- Job: join the upper and lower halves of a drone's thin plastic body around the nose, from inside, so that the seam stays flush. The upper half must come off for service; the lower half may keep the piece for good.
- Datum: the nose tip, on the centreline, at the height of the seam.
- Body wall: 1.6 mm. Outside half-widths are 22 mm at 1 mm behind the tip, 45 at 8, 63 at 28 and 81 at 71. The wall is nearly upright within 10 mm of the seam.
- The wall begins to flare into the arm openings about 100 mm behind the tip.
- One 2.9 × 9.5 mm tapping screw enters from outside on the centreline, 5.5 mm above the seam, square to the wall.
- Load: handling and air pressure only. Used outdoors.
- 60 a year.

The piece has to follow a curved wall and also give a screw something to bite in. Printing it in PA12 gives both in one piece without a tool.

It is a band 1.5 mm thick and 20 mm high, so 10 mm is bonded to the lower half and 10 mm stands up behind the upper one. Its outer face keeps 0.15 mm off the wall, which leaves room for adhesive below and lets the upper half slide over above. It runs round the nose and ends 81 mm behind the tip, before the wall flares.

A 1.5 mm band is too thin for a tapping screw, so a boss 7 mm across reaches inward on the centreline. After the 1.6 mm wall and the gap, about 7.7 mm of the screw is left to grip. The boss is 9 mm long, with a 2.3 mm pilot right through it.

CAD program (build123d, mm):

```python
"""Nose strip. The nose tip, at the height of the seam, is at (381, 0, 382); x points ahead and z up."""

import functools
import math
from build123d import *

ARM_Z = 382
TAIL, NOSE, BEAM, BELLY_Z, WALL = -305, 381, 125, 318, 1.6
PLAN = [(NOSE, 0), (380, 22), (373, 45), (353, 63), (310, 81), (255, 98), (190, 113), (110, 122), (20, BEAM), (-70, 123), (-150, 117), (-212, 106), (-258, 92), (-287, 73), (-301, 48), (-304.5, 23), (TAIL, 0)]
FLANK = [(310, 48), (BELLY_Z, 34), (326, 23.5), (340, 13), (360, 4.5), (374, 1), (ARM_Z, 0), (392, 1), (410, 4), (450, 11.5), (520, 25)]  # height, and how far the side stands in from the chine
END_LEAN = 1.5  # nose and tail stand in so many times further
BILGE_R = 30
LAP, LAP_T, STRIPS = 10, 1.5, {"nose": (300, NOSE), "front": (52, 145), "rear": (-138, -52), "tail": (TAIL, -288)}  # strips behind the seam, from x to x
SEAM_SCREW_Z, SEAM_BOSS, TAPPING_PILOT = ARM_Z + 5.5, (7, 9), 2.3
BOND = 0.15
HANG = (Align.CENTER, Align.CENTER, Align.MAX)


def aim(at, way):
    """A place whose z points along way."""
    return Plane(Vector(at), z_dir=Vector(way)).location


def evenly(rows, count):
    """Rows at even steps along a smooth curve through the given ones."""
    steps = [math.dist(a[:2], b[:2]) for a, b in zip(rows, rows[1:])]
    rates = [[(v - u) / h for u, v in zip(a, b)] for a, b, h in zip(rows, rows[1:], steps)]
    slopes = [rates[0], *([(p * k + q * h) / (h + k) for p, q in zip(a, b)] for a, b, h, k in zip(rates, rates[1:], steps, steps[1:])), rates[-1]]
    out = []
    for i in range(count):
        s, k = i * sum(steps) / (count - 1), 0
        while k < len(steps) - 1 and s > steps[k]:
            s, k = s - steps[k], k + 1
        t, h = s / steps[k], steps[k]
        out.append([(1 + 2 * t) * (1 - t) ** 2 * a + t * (1 - t) ** 2 * h * p + t * t * (3 - 2 * t) * b + t * t * (t - 1) * h * q for a, b, p, q in zip(rows[k], rows[k + 1], slopes[k], slopes[k + 1])])
    return out


def hull_sections(wall):
    half = evenly(PLAN, 27)
    ring, rows = half + [(x, -y) for x, y in half[-2:0:-1]], evenly(FLANK, 19)
    middle, reach, sections = (NOSE + TAIL) / 2, (NOSE - TAIL) / 2, []
    for k, (z, inset) in enumerate(rows):
        below, above = rows[max(k - 1, 0)], rows[min(k + 1, len(rows) - 1)]
        lean = math.atan2(above[1] - below[1], above[0] - below[0])
        points = [Vector(middle + (x - middle) * (1 - END_LEAN * inset / reach), y * (1 - inset / BEAM), z - wall * math.sin(lean)) for x, y in ring]
        points = [p + Vector(0, 0, 1).cross(points[(j + 1) % len(ring)] - points[j - 1]).normalized() * wall * math.cos(lean) for j, p in enumerate(points)]
        across = (points[1] - points[-1]) / 2  # square to the middle line at the nose
        sections.append(Wire([Edge.make_spline([*points, points[0]], [across, across], parameters=list(range(len(ring) + 1)), scale=False)]))
    return sections


@functools.cache
def hull(wall):
    sides = Solid.make_loft(hull_sections(wall))
    with BuildPart() as piece:
        add(sides)
        split(bisect_by=Plane.XY.offset(BELLY_Z + wall))
        fillet(piece.faces().filter_by(GeomType.PLANE).sort_by(Axis.Z)[0].edges(), BILGE_R - wall)
    return piece.part


@functools.cache
def seam_screw(end):
    """Where the screw at the nose or the tail meets the shell's outside."""
    way = 1 if end == "nose" else -1
    at, normal = max(hull(0).find_intersection_points(Axis((0, 0, SEAM_SCREW_Z), (way, 0, 0))), key=lambda hit: way * hit[0].X)
    return aim((at.X, 0, at.Z), (way * abs(normal.X), 0, abs(normal.Z)))


def seam_band(name, y, z):
    """A length of the band behind the seam, from y to the left side and from the lower edge up to z."""
    outside, inside = (Solid.make_loft(hull_sections(WALL + BOND + t)) for t in (0, LAP_T))
    start, end = STRIPS[name]
    with BuildPart() as piece:
        with Locations((start, y, ARM_Z - LAP)):
            Box(end - start, BEAM - y, z - ARM_Z + LAP, align=Align.MIN)
        add(outside, mode=Mode.INTERSECT)
        add(inside, mode=Mode.SUBTRACT)
    return piece.part


name = "nose"

band, seat = seam_band(name, -BEAM, ARM_Z + LAP), seam_screw(name) * Pos(0, 0, -WALL - BOND - LAP_T / 2)
with BuildPart() as piece:
    add(band)
    with Locations(seat):
        Cylinder(SEAM_BOSS[0] / 2, SEAM_BOSS[1], align=HANG)
        Cylinder(TAPPING_PILOT / 2, 2 * SEAM_BOSS[1], mode=Mode.SUBTRACT)

result = piece.part
```
